Each arm of a quadcopter is a V of two identical members between the body and the motor mount. This is that member; 1,200 are needed a year, and crashes make it the commonest spare.

Measured along the member from the middle of its root slot:
- Root: slots 9 × 4.2 mm in two plates 2.5 mm thick, inner faces 25 mm apart.
- Tip, at 122.5 mm: slots 7 × 4.2 mm in two plates 2 mm thick, inner faces 10 mm apart.
- Both pairs of plates are screwed together and must seat on the member, which sets their spacing.
- A motor screw's head begins at 130.4 mm.
- Behind some roots the side of the battery plug stands at -9.6 mm.
- Load at the tip slot: 20 N upward and a moment of 0.39 N m, both bending it upward.
- Motor leads are tied along the top edge of some members.
- It stands in the propeller's wash.

Upward bending and propeller wash both favour a thin member on edge, so I rout it from 4 mm phenolic laminate, tabs included. At this number a flat profile without tooling also keeps the spare cheap.

The depth follows the plates, 25 mm at the root and 10 mm at the tip. Windows leave 4.2 mm chords and 3.5 mm diagonal webs in three bays. The last opening is too low for a diagonal, so its chords bend. At its inner end the moment is 1.1 N m over 9.7 mm between chords, or 113 N and 6.7 MPa; half the shear on an 11 mm lever adds 9.4 MPa. The sum, 16 MPa, is modest for this laminate.

The tabs are 0.1 mm shorter than their slots, with 0.5 mm rounded tips to lead in. Reliefs of 1.1 mm radius beside them let the plates sit flat on the shoulders. The ends stop at -9 mm and 130 mm, clear of the battery plug and the screw head.

CAD program (build123d, mm):

```python
"""Strut, drawn lying flat: x runs from the middle of the root tabs to the tip, and y is up in use."""

import math
from build123d import *

PLATE_T, MOUNT_T, STRUT_T = 2.5, 2, 4
BODY_GAP, TIP_GAP = 25, 10
CORNER_R = 1.1  # inside corners and tab reliefs, a little over the 2 mm burr
TAB_PLAY = 0.1
TAB_LEAD_IN = 0.5
STRUT_SPAN = 122.5  # root tab to tip tab
ROOT_TAB, TIP_TAB = 9, 7
STRUT_START, STRUT_END = -9, 130
TAPER_FROM, TAPER_TO = 10.5, 114
CHORD, WEB = 4.2, 3.5
TRUSS_BAYS = [(0.5, 28.5), (32, 59), (63, 83)]
TIP_WINDOW = (87, 109)
TAPER = math.degrees(math.atan((BODY_GAP - TIP_GAP) / 2 / (TAPER_TO - TAPER_FROM)))


def strut_half_depth(u):
    return min(max(BODY_GAP / 2 - (u - TAPER_FROM) * math.tan(math.radians(TAPER)), TIP_GAP / 2), BODY_GAP / 2)


def truss_windows():
    """Two triangles in each bay, on either side of a web that falls toward the tip, and one slit before the tip."""
    def inside(u):
        return strut_half_depth(u) - CHORD

    with BuildSketch() as cut:
        for a, b in TRUSS_BAYS + [TIP_WINDOW]:
            Polygon((a, -inside(a)), (b, -inside(b)), (b, inside(b)), (a, inside(a)), align=None)
        for a, b in TRUSS_BAYS:
            fall = inside(a) + inside(b)
            with Locations(((a + b) / 2, (inside(a) - inside(b)) / 2)):
                Rectangle(math.hypot(b - a, fall), WEB, rotation=-math.degrees(math.atan2(fall, b - a)), mode=Mode.SUBTRACT)
        fillet(cut.vertices(), CORNER_R)
    return cut.sketch


stations = [(u, strut_half_depth(u)) for u in (STRUT_START, TAPER_FROM, TAPER_TO, STRUT_END)]
tabs = [(0, ROOT_TAB - TAB_PLAY, BODY_GAP, PLATE_T), (STRUT_SPAN, TIP_TAB - TAB_PLAY, TIP_GAP, MOUNT_T)]
with BuildPart() as strut:
    with BuildSketch() as side:
        Polygon(*[(u, -v) for u, v in stations], *stations[::-1], align=None)
        fillet(side.vertices().group_by(Axis.X)[2], 10 * CORNER_R)
        for u, length, gap, tall in tabs:
            with Locations((u, 0)):
                RectangleRounded(length, gap + 2 * tall, TAB_LEAD_IN)
                with GridLocations(length + 2 * CORNER_R, gap, 2, 2):  # reliefs, so that the plates seat on the shoulders
                    Circle(CORNER_R, mode=Mode.SUBTRACT)
        add(truss_windows(), mode=Mode.SUBTRACT)
    extrude(amount=STRUT_T / 2, both=True)

result = strut.part
```
